Every joint of the arm has a stack of electronics with a plastic cover above it. One small part should clamp the stack and carry the cover: 21 in an arm, 126,000 a year.

From the top down the stack is an aluminium plate of 2 mm, a spacer of 5 mm and a circuit board of 1.6 mm, all with holes for M3. Below it stands a standoff with an M3 thread 7 mm deep. The cover's seat lies 13 mm above the plate. There it has a round socket, 6.7 mm wide and 1.8 mm deep, which the part should centre. M3 cover screws reach up to 9.8 mm below that seat. The cover comes off at each service, and the part must stay put. Fitters use a small spanner.

At 126,000 a year this is work for a bar lathe, so I choose brass C360, which cuts fast and threads cleanly, in hexagon bar. The bar's own flats, 5.5 mm across, serve the spanner and need no milling. Its corners measure 6.35 mm, which fits the cover's 6.7 mm socket.

The hexagon is 13 mm long and sets the cover's height. Below it is a stud of 13.5 mm. The stack takes 2 + 5 + 1.6 = 8.6 mm of that, which leaves 4.9 mm in the standoff. That is over one and a half diameters of thread, and the stud stays clear of the bottom. Only the last 7 mm are threaded, so the plate and most of the spacer sit on a plain shank. Undoing a cover screw also turns the post loose, and no spanner reaches it under the cover. So the stud is set with medium thread locker, and the cover screws go in dry.

The top is tapped 10.6 mm deep, 0.8 mm more than the longest cover screw needs. The drilled hole ends 1.4 mm above the stud. Nickel plating keeps the brass clean through repeated service.

CAD program (build123d, mm):

```python
"""Cap post. Its stud clamps cooling plate, spacer and board to the standoff; its top takes a cap screw."""

from math import cos, hypot, radians
from build123d import *

PITCH = {2: 0.4, 3: 0.5, 4: 0.7, 5: 0.8, 6: 1, 8: 1.25}
LEAD = 0.4  # lead-in chamfer
POSTS = (15, 5, 13)  # standoff under the board, spacer under the cooling plate, post under the cap
POST_AF = 5.5
POST_STUD = 13.5
POST_DEPTH = 10.6
DOWN = (Align.CENTER, Align.CENTER, Align.MAX)


def chamfered(profile):
    """The corners (r, z) of a half section; a third number breaks that corner."""
    points = []
    for k, (r, z, *broken) in enumerate(profile):
        if not broken:
            points.append((r, z))
            continue
        for other in (profile[k - 1], profile[(k + 1) % len(profile)]):
            share = broken[0] / hypot(other[0] - r, other[1] - z)
            points.append((r + (other[0] - r) * share, z + (other[1] - z) * share))
    return points


def section(profile, rounded=False):
    """A half section as a sketch; its marked corners are chamfered, or rounded."""
    with BuildSketch(Plane.XZ) as half:
        with BuildLine():
            Polyline([p[:2] for p in profile] if rounded else chamfered(profile), close=True)
        make_face()
        for r, z, radius in (p for p in profile if rounded and len(p) == 3):
            fillet(half.vertices().sort_by_distance((r, z, 0))[0], radius)
    return half.sketch


def holes(places, d, depth):
    """Holes that run down from each place."""
    with Locations(*places):
        Cylinder(d / 2, depth, align=DOWN, mode=Mode.SUBTRACT)


def tapped(places, d, depth):
    """Blind threads, drilled two pitches deeper."""
    holes(places, d, depth)
    holes(places, round(d - PITCH[d], 2), depth + 2 * PITCH[d])


def hexagon(across, z0, z1, mode=Mode.ADD):
    with BuildSketch(Plane.XY.offset(z0)) as outline:
        RegularPolygon(across / 2, 6, major_radius=False)
    extrude(outline.sketch, z1 - z0, mode=mode)


def cap_post_profile():
    corner = POST_AF / 2 / cos(radians(30)) + 0.1
    return [(0, -POST_STUD), (1.5, -POST_STUD, LEAD), (1.5, 0), (corner, 0), (corner, POSTS[2]), (0, POSTS[2])]


with BuildPart() as body:
    revolve(section(cap_post_profile()), Axis.Z)
    hexagon(POST_AF, -POST_STUD, POSTS[2], Mode.INTERSECT)
    tapped([Pos(0, 0, POSTS[2])], 3, POST_DEPTH)

result = body.part
```
